- Side guide on a slatted deck, along which magazines of lead frames slide to an elevator fork. One stands on each side of the deck; with two decks a machine, that makes 1,200 a year.
- Datum: the deck's centre line and top face.
- Deck: 4 mm stainless steel, 261 wide and 562 long. Its outermost slat runs from 106 to 130.5 off the centre line and also carries the magazine's end.
- Magazine: 240 long across the deck, 78 along it, 120 high, aluminium. Its ends are open, and the lowest lead frame lies 12 above the deck. The fork needs it within 0.5 of the centre.
- Operators push magazines in by hand from the deck's end, not always straight.
- Room: out to 131.5, where a cover begins.
- Load: a feeder that stalls at 125 N pushes along the deck.
- Clean room: no flaking coatings.

A magazine of 240 mm that may stray 0.5 mm to either side needs a way 241 mm wide. So the guide's inner edge lies 120.5 mm from the centre line, and the bar is 10 mm wide, out to the deck's edge. This leaves 14.5 mm of the outer slat for the magazine to stand on.

The height is 6 mm. That is enough to catch the magazine's end, and it stays 6 mm below the lowest lead frame, which could otherwise rub on the guide through the open end.

At each end the inner edge slopes back by 4 mm over 25 mm, so a magazine set down a few millimetres off finds its way in. With the slope at both ends, either end may face the front.

It is laser cut from 6 mm stainless 304 and stitch welded to the deck, which is stainless too. Passivated steel has no coating for the sliding magazines to wear off.

CAD program (CadQuery, mm):

```python
"""Deck guide."""

import cadquery as cq

SLATS_Y = (156, 718)
DECK_WAY, DECK_GUIDE, DECK_FLARE = 241, (10, 6), (25, 4)  # the magazine's way between two guides; their width and height; their lead-in
SLATS_W = DECK_WAY + 2 * DECK_GUIDE[0]


def make_deck_guide():
    """Two lead a magazine to the fork, within half a millimetre of its place."""
    inner, outer, end, (flare, back) = DECK_WAY / 2, SLATS_W / 2, (SLATS_Y[1] - SLATS_Y[0]) / 2, DECK_FLARE
    half = [(outer, end), (inner + back, end), (inner, end - flare)]
    return cq.Workplane("XY").polyline(half + [(x, -y) for x, y in half[::-1]]).close().extrude(DECK_GUIDE[1])


result = make_deck_guide()
```
